The arm of a welding positioner has an opening in its top panel, for reaching the leads inside and a lifting thread. It needs a removable lid. Distances are from the axis of the turntable above.

- The opening runs from 311 to 440 mm from that axis and is 226 mm wide.
- Two terminal posts on the panel begin 299 mm from the axis, just in front of the opening.
- The turntable's underside is 104 mm above the panel. In its zero position its edge is 325 mm from the axis. The lid's screws must be reachable with the table in place.
- Around the opening the panel is 3 mm thick and lies on an 8 mm plate, which can be threaded M5 wherever the lid needs it.
- It must keep out spatter and grinding dust, in any position of the arm.
- It is handled bare-handed.
- 60 a year.

A flat plate is enough against spatter, because the panel under it is flat. Against grinding dust, bare sheet on bare sheet is not enough: the lid's front screws are 248 mm apart and 37 mm behind the front edge, and sheet that is a few tenths of a millimetre out of flat stands open between them. So a strip of soft sponge rubber, 5 mm wide and 2 mm thick, is glued under the plated lid all round, 1 mm in from its edge. Squeezed to half, at about 0.05 N/mm2, its 268 mm along the front push up with some 70 N and bend the lid by about half a millimetre. With the sheet's few tenths the gap stays under 1 mm, and the strip fills it. It runs outside the screws, where 8 mm are free between their holes and the edge; inside them, tight screws would tip the lid over the strip and bow its middle up. The screws' heads close their own holes. The lid is 3.04 mm S235, laser cut to 158 x 270 mm, ground along its edges so that none cuts a hand, and zinc plated.

The plate laps the opening by 22 mm at the back and sides, which gives the screws metal to bear on and leaves spatter no straight way in. At the front the lap is only 7 mm: the posts begin 12 mm past the opening, and this leaves about 5 mm to them.

Six M5 screws hold it, three along each side. The front pair sits 37 mm back from the front edge, 341 mm from the turntable's axis. With the table at zero, the heads are then 11 mm outside its edge, and a key reaches them from straight above. The holes are 5.5 mm, which takes up small errors in the threads' places.

CAD program (CadQuery, mm):

```python
"""Hatch. The turntable's axis is at x = 1020, y = 0, so the front edge is the one at the larger x; z = 0 lies on the panel."""

import cadquery as cq

T3H = 3.04
CLEAR = {4: 4.5, 5: 5.5, 6: 6.6, 8: 9, 10: 11, 12: 13.5, 16: 17.5, 20: 22}
HATCH_X0 = 558
HATCH_X1 = 716
HATCH_HALF = 135
HATCH_SCREWS = [(x, s * (HATCH_HALF - 11)) for x in (HATCH_X0 + 11, HATCH_X0 + 27, HATCH_X1 - 37) for s in (-1, 1)]


# A sponge strip, 5 wide and 2 thick, is glued under the lid, 1 in from its edge and outside the screws; it is not drawn.
hatch = (
    cq.Workplane("XY")
    .moveTo((HATCH_X0 + HATCH_X1) / 2, 0)
    .rect(HATCH_X1 - HATCH_X0, 2 * HATCH_HALF)
    .extrude(T3H)
    .edges("|Z")
    .fillet(3)
    .faces(">Z")
    .workplane(origin=(0, 0, T3H))
    .pushPoints(HATCH_SCREWS)
    .hole(CLEAR[5])
)

result = hatch
```
